Design the weather hood for one end of a robot's body: 200 a year, outdoors, good-looking. Datum: body centre, x towards this end, z up from the hood's lower edge.

- Body: y = ±160, end wall x = 308, corners cut 48, top at z = 24. Supports on it slope 45° at the sides and 47° at the end, meeting the planes of the walls at z = 27.2 and 26.2.
- Deck above: underside z = 81, from x = 130 to 261, y = ±110, end corners cut 20.
- Battery lid: ends at x = 104, 42 high.
- Screws 16 mm up the slopes: sides M6 at x = 145 and 231, M4 at x = 121; end M4 at y = ±50. The welded supports vary by about a millimetre.
- End slope, 22 mm up: push-in gauge, 54 × 20, for 2 mm panels.
- Side y < 0, 72 mm up: antenna box, 3.5 mm screws at x = 183 and 223, 7 mm lead grommet at 203.

Warm air from two filters below must escape.

The gauge clips into 2 mm panels, so the hood is 2 mm 5052-H32. One laser-cut sheet is folded along four hips into five flat facets. That needs no forming tool, and there is no seam to weld or leak.

The slopes follow the supports and rise 80 mm, ending 1 mm under the deck. The hood starts at x = 111, clear of the lid. Above 40 mm its sides step back to x = 132, because the deck that covers them only begins at 130.

Five half-round vents, 36 mm wide and 22 mm high, let the warm air out: three in the end and one in each corner. Each opens π × 18 × 22 / 2 = 622 mm². Nine 3.4 mm holes sit above them. The middle of each corner facet drifts towards the end slope as it rises. A vent centred over the facet's lower edge would lie 4 mm nearer one fold than the other, which shows. So the corner vents and the holes above them sit 2 mm towards the end slope, and each vent's foot lies 12 mm from both folds.

The screw holes are 8 mm for M6 and 5.5 mm for M4, to take up the supports' error. The exposed edges of the outline and the vents are broken by 0.3 mm so the blue powder coat holds there. The nine small holes stay square; the coat is thinner on their edges, but bare 5052 stands the weather.

CAD program (build123d, mm):

```python
"""Mast hood."""

import math
from collections import namedtuple
from build123d import *

TUB_X = 23
HOOD_T, HOOD_Z, HOOD_H = 2, 354, 80
HOOD_X, HOOD_Y, HOOD_CUT = 335, 190, 62
CROWN_X, CROWN_Y, CROWN_CUT = 261, 110, 20
MAST_HOOD_FROM = 111
MAST_HOOD_STEP = 132
LID_H = 42
VENT_W, VENT_H, VENT_UP, VENT_PITCH = 36, 22, 49, 68
FIXING_UP = 16
HANDLE_X = 188
HANDLE_PITCH = 86
TAB_Y = 50
SEAM_SCREW_X = 121
GAUGE, GAUGE_UP = (54, 20), 22
CROWN_HOLE_D, END_HOLES, CORNER_HOLES = 3.4, (34, 95), (18, 85)  # small holes over the vents: pitch, and way up the slope
LEAD_GROMMET_D = 7
LOW_BOX_AT = (226, -139, 473)
PITCH = {3: 0.5, 4: 0.7, 5: 0.8, 6: 1, 8: 1.25}
CLEAR = {3: 3.4, 4: 4.5, 5: 5.5, 6: 6.6, 8: 9, 12: 12.5}
LOOSE = {3: 3.8, 4: 5.5, 6: 8}  # where a piece is set, or meets a weldment
EDGE_BREAK = 0.3  # chamfer on the cut edges of the outer panels
Holes = namedtuple("Holes", "kind d depth places")  # kind: cut (with the outline), drill, well (blind), ream, spot (flat floor), sunk, tap, blind (tap)
Z = Vector(0, 0, 1)
LOW, HIGH = (Align.CENTER, Align.CENTER, Align.MIN), (Align.CENTER, Align.CENTER, Align.MAX)
SIDES = (-1, 1)


def at(x, y, z, way=Z, across=None):
    """A place whose z points along way."""
    return Location(Plane((x, y, z), x_dir=across, z_dir=way))


def on(frames, places):
    """The places on one frame, or on each of several."""
    return [f * p for f in (frames if isinstance(frames, list) else [frames]) for p in places]


def within(frame, places):
    return on(frame.inverse(), places)


def facet(foot, top):
    """A hood's facet: x level, y up the slope from its lower edge, z outward."""
    up = (Vector(top) - Vector(foot)).normalized()
    level = Z.cross(Vector(-up.X, -up.Y, 0)).normalized()
    return at(*foot, level.cross(up), level)


ENDS = [Pos(TUB_X, 0, 0) * Rot(0, 0, a) for a in (180, 0)]  # head end, mast end
HOODS = [e * Pos(0, 0, HOOD_Z) for e in ENDS]
SIDE_FACETS = [facet((0, s * HOOD_Y, 0), (0, s * CROWN_Y, HOOD_H)) for s in SIDES]
END_FACET = facet((HOOD_X, 0, 0), (CROWN_X, 0, HOOD_H))
CORNER_RUN = ((HOOD_X + HOOD_Y - HOOD_CUT) - (CROWN_X + CROWN_Y - CROWN_CUT)) / 2
CORNER_FACETS = [facet((x := HOOD_X - HOOD_CUT / 2, s * (y := HOOD_Y - HOOD_CUT / 2), 0), (x - CORNER_RUN, s * (y - CORNER_RUN), HOOD_H)) for s in SIDES]
HANDLES = on(HOODS, [f * Pos(-s * HANDLE_X, FIXING_UP) for s, f in zip(SIDES, SIDE_FACETS)])
HANDLE_FEET = on(HANDLES, [Pos(s * HANDLE_PITCH / 2, 0) for s in SIDES])
HOOD_SCREWS = on(HOODS, [END_FACET * Pos(s * TAB_Y, FIXING_UP) for s in SIDES])
SEAM_SCREWS = on(HOODS, [f * Pos(-s * SEAM_SCREW_X, FIXING_UP) for s, f in zip(SIDES, SIDE_FACETS)])  # beside the lid
LOW_BOX_FACET = HOODS[1] * SIDE_FACETS[0] * Pos(LOW_BOX_AT[0] - TUB_X, (HOOD_Y + LOW_BOX_AT[1]) * math.sqrt(2))
LOW_BOX_FEET = on(LOW_BOX_FACET, [at(s * 20, 0, -HOOD_T, -Z) for s in SIDES])


def drill(holes):
    """Sinks the holes into the part being built. Threads stand at their major diameter."""
    for kind, d, depth, places in holes:
        with Locations(*places):
            Cylinder((CLEAR[d] if kind == "sunk" else d) / 2, depth, align=HIGH, mode=Mode.SUBTRACT)
            if kind == "blind":
                Cylinder((d - PITCH[d]) / 2, depth + 3 * PITCH[d], align=HIGH, mode=Mode.SUBTRACT)
            if kind == "sunk":
                with Locations((0, 0, 1)):
                    Cone(d / 2, 1.12 * d + 1, 0.62 * d + 1, align=HIGH, mode=Mode.SUBTRACT)


def block(x, y, z, centre=(0, 0), z0=0, mode=Mode.ADD):
    with Locations((*centre, z0)):
        Box(x, y, z, align=LOW, mode=mode)


def outline(points, radius=0):
    """A polygon with all corners rounded, or those that a dictionary names by their number."""
    with BuildSketch() as sketch:
        with BuildLine():
            Polyline(*points, close=True)
        make_face()
        radii = radius if isinstance(radius, dict) else dict.fromkeys(range(len(points)), radius)
        for k, r in radii.items():
            if r:
                fillet(sketch.vertices().sort_by_distance((*points[k], 0))[0], r)
    return sketch.sketch


def pad(sketch, z0, z1, plane=Plane.XY, mode=Mode.ADD):
    extrude(plane.offset(z0) * sketch, z1 - z0, dir=plane.z_dir, mode=mode)


def slab(x, y, radius, centre=(0, 0)):
    return outline([(centre[0] + a * x / 2, centre[1] + b * y / 2) for a, b in ((-1, -1), (1, -1), (1, 1), (-1, 1))], radius)


def hood(start, holes, step=None):
    """Five facets folded from one sheet, with a half-round vent in each corner and three in the end."""
    with BuildPart() as form:
        block(HOOD_X + 10 - start, 2 * HOOD_Y + 20, HOOD_H, ((HOOD_X + 10 + start) / 2, 0))
        for f in (*SIDE_FACETS, *CORNER_FACETS, END_FACET):
            split(bisect_by=Plane(f), keep=Keep.BOTTOM)
        hips = [e for e in form.edges() if abs(e.center().Z - HOOD_H / 2) < 1 and e.center().X > start + 1]
        fillet(hips, 2 * HOOD_T)
    slopes = [f for f in form.faces() if 0.1 < f.normal_at().Z < 0.9]
    with BuildSketch() as vent:
        Ellipse(VENT_W / 2, VENT_H)
        split(bisect_by=Plane.ZX)
        fillet(vent.vertices().group_by(Axis.Y)[0], 2)
    with BuildPart() as piece:
        add(Solid.thicken(Shell(slopes), -HOOD_T))
        for place in (*[END_FACET * Pos(k * VENT_PITCH, VENT_UP) for k in (-1, 0, 1)], *[f * Pos(-s * 2, VENT_UP + 2) for s, f in zip(SIDES, CORNER_FACETS)]):  # corner vents 2 towards the end slope, midway between their folds
            pad(vent.sketch, -HOOD_T - 1, 1, Plane(place), Mode.SUBTRACT)
        if step:
            for s, f in zip(SIDES, SIDE_FACETS):
                pad(slab(60, 120, 2, (-s * (step - 30), 60 + (LID_H - 2) * math.sqrt(2))), -HOOD_T - 1, 1, Plane(f), Mode.SUBTRACT)
            pad(slab(*GAUGE, 1), -HOOD_T - 1, 1, Plane(END_FACET * Pos(0, GAUGE_UP)), Mode.SUBTRACT)
        drill(holes)
    return piece.part


CROWN_HOLES = [END_FACET * Pos(k * END_HOLES[0], END_HOLES[1]) for k in range(-2, 3)] + [
    f * Pos(-s * 2 + k * CORNER_HOLES[0] / 2, CORNER_HOLES[1]) for s, f in zip(SIDES, CORNER_FACETS) for k in SIDES]
HOOD_HOLES = [Holes("cut", LOOSE[6], HOOD_T, within(HOODS[0], HANDLE_FEET[:4])), Holes("cut", LOOSE[4], HOOD_T, within(HOODS[0], HOOD_SCREWS[:2] + SEAM_SCREWS[:2])), Holes("cut", CROWN_HOLE_D, HOOD_T, CROWN_HOLES)]


def under_deck_or_gauge(point):
    x, y, _ = Plane(END_FACET * Pos(0, GAUGE_UP)).to_local_coords(point)
    return point.Z > HOOD_H - HOOD_T or (2 * abs(x) < GAUGE[0] + 1 and 2 * abs(y) < GAUGE[1] + 1)


def mast_hood_blank():
    antenna_box = [Holes("cut", CLEAR[4], HOOD_T, within(HOODS[1], LOW_BOX_FEET)), Holes("cut", LEAD_GROMMET_D, HOOD_T, within(HOODS[1], [LOW_BOX_FACET]))]
    return hood(MAST_HOOD_FROM, HOOD_HOLES + antenna_box, MAST_HOOD_STEP)


blank = mast_hood_blank()
t = HOOD_T
covered = under_deck_or_gauge

with BuildPart() as panel:
    add(blank)
    normals = {}
    for face in panel.faces():
        for edge in face.edges():
            normals.setdefault(edge, []).append(face.normal_at(edge @ 0.5))
    square = [e for e, n in normals.items() if n[0].dot(n[-1]) < 0.5 and abs(e.length - t) > 0.01]
    chamfer([e for e in square if not e.is_closed and not covered(e @ 0.5)], EDGE_BREAK)

result = panel.part
```
